In a microscope objective the lens stack is clamped forward against this piece, which is adjusted by finger on a test stand, to 0.05 mm, and then fixed for life. Taking the barrel's front end as datum, the barrel has a male M19 x 0.5 thread reaching 3.6 mm back and a 20.8 mm shoulder 5.1 mm back; the front lens cell, 16 mm across, must be stopped anywhere from 0.2 to 1.4 mm ahead, with its 12.8 mm nose, 0.8 mm long, left free to look out. A cover added later has a 21.5 mm bore and a floor 2.4 mm ahead, and must touch nothing; the yearly need is 20,000.

A threaded ring with an inward lip does the job: the lip stops the cell, and 0.05 mm of focus is 36 degrees of turn, easy to judge by hand. It is turned from brass C360, with lip and thread in one chucking so that the stop runs square, then blackened against stray light.

The lip is 0.8 mm thick, so its front lies level with the cell's nose and stays 0.2 mm from the cover's floor at the furthest setting. Its 13.4 mm hole leaves 0.3 mm round the nose. The ring is 5.8 mm long, which keeps at least 2.3 mm of thread engaged and still clears the barrel's shoulder by 0.3 mm at the rearmost setting. A 1.5 mm relief lets the threading tool run out before the lip. The 20.8 mm outside is knurled for the fingers.

The part in build123d (millimetres):

```python
"""Parfocal cap, open rear end at z = 0 and lip on top; the barrel's front end comes to z = 3.6 to 4.8."""

from build123d import *

EDGE = 0.2  # edge break; it clears the turning tools' nose radius
RELIEF_W, RELIEF_OVER = 1.5, 0.2  # the thread's relief: width, and diameter past the thread
CAP_THREAD_D = 19
CAP_D, CAP_L = 20.8, 5.8  # knurled for the fingers
LIP_D, LIP_T = 13.4, 0.8
CAP_DEPTH = CAP_L - LIP_T
CAP_TAPPED_L = CAP_DEPTH - RELIEF_W


def disc(d, z0, z1, mode=Mode.ADD):
    """A round step, or a bore, from z0 to z1."""
    with BuildSketch(Plane.XY.offset(z0)) as section:
        Circle(d / 2)
    extrude(section.sketch, z1 - z0, mode=mode)


def rims(piece, *places):
    """The round edges at each (diameter, height)."""
    return [edge for edge in piece.edges().filter_by(GeomType.CIRCLE) for d, z in places
            if abs(2 * edge.radius - d) < 1e-4 and abs(edge.arc_center.Z - z) < 1e-4]


with BuildPart() as cap:
    disc(CAP_D, 0, CAP_L)  # the knurl is drawn plain
    disc(LIP_D, 0, CAP_L, Mode.SUBTRACT)
    disc(CAP_THREAD_D, 0, CAP_TAPPED_L, Mode.SUBTRACT)
    disc(CAP_THREAD_D + RELIEF_OVER, CAP_TAPPED_L, CAP_DEPTH, Mode.SUBTRACT)
    chamfer(rims(cap, (CAP_D, 0), (CAP_D, CAP_L), (LIP_D, CAP_DEPTH)), EDGE)
    chamfer(rims(cap, (CAP_THREAD_D, 0)), RELIEF_OVER / 2)

result = cap.part
```
